We need the rotating body of a gearless wheel motor, 400 a year. Datum: the tyre's mid-plane, z pointing away from the robot.

It carries a tyre of 120.1 mm bore, 40 mm wide, and a magnet ring of Ø105.96 × 22 mm centred on z = 0. A 6001 bearing (12 × 28 × 8) sits at z = 14 to 22; its outer ring turns with your part. The fixed axle ends at z = 22. The windings reach radius 45 and z = 12.5, the stator's core z = 13. On the inboard side a cover meets your part at z = -15, with a Ø105.96 spigot 1.5 mm long and six 3.4 mm holes on a 113 mm circle.

Loads: 294 N on the tyre and 10 Nm peak. It may reach 70 °C, near wet floors. The openings in the plates around the wheel end at z = 26.5.

One piece must hold magnets and bearing concentric, so I turn it from 6061 bar, with all bores in one chucking.

The outside is Ø120 under the tyre. The Ø106 bore runs from z = -15 to a shoulder at z = 11, which locates the magnet ring. The ring is bonded: 10 Nm over its surface is only 0.03 MPa of shear. The 7 mm rim leaves 2 mm of metal either side of the six M3 threads, which are 8 mm deep.

The floor at z = 14 clears the windings by 1.5 mm. The bearing's seat is Ø27.975, 0.025 mm tight. At 70 °C aluminium outgrows the steel ring by about 0.015 mm, so at this size it still grips. But P7 lets the seat reach Ø27.986, and the ring may be as small as Ø27.991: that pair is only 0.005 mm tight when cold, and 0.01 mm loose at 70 °C. So the ring must be set in retaining compound. A Ø20 relief 1 mm deep keeps the axle's end free.

The outer end stays closed, 2 mm thick, so that side needs no seal. The boss ends at z = 25.

The part in OpenSCAD (millimetres):

```openscad
// Hub.

$fn = 180;

HUB_D = 120;
HUB_OUT = 19;
HUB_IN = -15;
HUB_FLOOR = 14;
HUB_BOSS = 25;
ROTOR_D = 106;
ROTOR_W = 22;
COVER_PCD = 113;
COVER_SCREWS = 6;
OUTER_BEARING = [12, 17.1, 28, 8];
RING_GRIP = 0.025;  // P7 seat, for a bearing of clearance C3; at the loose end of P7 only retaining compound holds the turning outer ring at 70 C
eps = 0.01;

// Children repeated around a circle of diameter d
module ring(d, count, start = 0) {
    for (k = [0 : count - 1])
        rotate([0, 0, start + 360 * k / count])
            translate([d / 2, 0, 0])
                children();
}

HUB_TAP = 8;
HUB_RELIEF = 20;
HUB_OUTSIDE = [
    [17, HUB_BOSS],
    [23, HUB_OUT],
    [HUB_D / 2 - 1, HUB_OUT],
    [HUB_D / 2, HUB_OUT - 1],
    [HUB_D / 2, HUB_IN]
];
HUB_INSIDE = [
    [ROTOR_D / 2 + 0.5, HUB_IN],
    [ROTOR_D / 2, HUB_IN + 0.5],
    [ROTOR_D / 2, ROTOR_W / 2],
    [ROTOR_D / 2 - 3, ROTOR_W / 2],
    [ROTOR_D / 2 - 3, HUB_FLOOR],
    [OUTER_BEARING[2] / 2 + 0.5, HUB_FLOOR],
    [(OUTER_BEARING[2] - RING_GRIP) / 2, HUB_FLOOR + 0.5],
    [(OUTER_BEARING[2] - RING_GRIP) / 2, HUB_FLOOR + OUTER_BEARING[3]],
    [HUB_RELIEF / 2, HUB_FLOOR + OUTER_BEARING[3]]
];

relief = HUB_FLOOR + OUTER_BEARING[3] + 1;

module hub() {
    difference() {
        rotate_extrude()
            polygon(concat(
                [[0, HUB_BOSS]],
                HUB_OUTSIDE,
                HUB_INSIDE,
                [[HUB_RELIEF / 2, relief], [0, relief]]
            ));

        // Cover screws: thread, then the tap drill's deeper end
        translate([0, 0, HUB_IN - eps])
            ring(COVER_PCD, COVER_SCREWS) {
                cylinder(d = 3, h = HUB_TAP + eps);
                cylinder(d = 2.5, h = HUB_TAP + 2 + eps);
            }
    }
}

hub();
```
